On a shaking pump, a shut coupling lever has to be kept from lifting. A removable lock passes through the two ears beside the lever and blocks a lug on it.

- The ears have 3 mm holes in line and measure 29.2 mm over their outer faces. The hole centres lie 2.7 mm below the ears' tips.
- The gap between the ears is 10.8 mm there; the lug fills 10 mm of it. The lug's face falls away by 0.05 mm from its middle to each side.
- A 40 N snag on the lever puts 280 N on the lock, across its length.
- One hand fits and draws it, without tools, and shaking must not work it out.
- When not in use it hangs on a wire ring 3.7 mm thick, which is two turns of 1.8 mm wire side by side.

It lives outdoors. We need 50,000 a year.

Everything asked here can be bent from one length of 2 mm spring wire. The straight leg, 40 mm long, passes through both 3 mm holes and stands in front of the lug. The lug meets the wire at its middle, so 280 N bends it with 280 × 10.8 / 4 = 756 N·mm, or about 960 MPa, if the ears hold it at their inner edges. Spring wire of this size has a strength of about 1,800 MPa, so it holds.

The second leg runs outside, over the tips of the ears. It dips to a throat about 32 mm along, where it all but touches the straight leg. That closes the clip beyond the far ear, so shaking can't draw it out. The last 3 mm turn outward to lead it over the ears.

An eye of 6.6 mm inside joins the legs. It gives them their spring, a grip for a finger, and room to hang on the ring. The legs close to 1.6 mm just before the eye, so the ring goes in edgeways, with its 1.8 mm between them.

All bends lie in one plane, with inside radii of 3 mm or more, which suits a wire former. The clip is zinc plated and baked.

The part in FreeCAD (millimetres):

```python
"""Safety clip."""

import math

import FreeCAD as App
import Part
from FreeCAD import Vector

CLIP_WIRE = 2
CLIP_EYE_R, CLIP_R = 4.3, 4
CLIP_LEG, CLIP_END = 40, 3  # the last bend is the throat, which snaps shut beyond the far ear
CLIP_BENDS = [(CLIP_LEG, -208, CLIP_EYE_R), (8.6, 45, CLIP_R), (8.2, -43, CLIP_R), (7.9, 51, CLIP_R)]  # straight, angle, radius


def polar(length, angle):
    return Vector(length * math.cos(math.radians(angle)), length * math.sin(math.radians(angle)), 0)


def chord(radius, heading, angle):
    return polar(2 * radius * math.sin(math.radians(abs(angle) / 2)), heading + angle / 2)


start = Vector(CLIP_LEG, 0, 0)
edges = []
point = start
heading = 180
for straight, angle, radius in CLIP_BENDS:
    bend = point + polar(straight, heading)
    middle = bend + chord(radius, heading, angle / 2)
    end = bend + chord(radius, heading, angle)
    edges.append(Part.LineSegment(point, bend).toShape())
    edges.append(Part.Arc(bend, middle, end).toShape())
    point = end
    heading += angle
edges.append(Part.LineSegment(point, point + polar(CLIP_END, heading)).toShape())
path = Part.Wire(edges)

profile = Part.Wire([Part.makeCircle(CLIP_WIRE / 2, start, Vector(1, 0, 0))])
result = path.makePipeShell([profile], True, False)
Part.show(result)
```
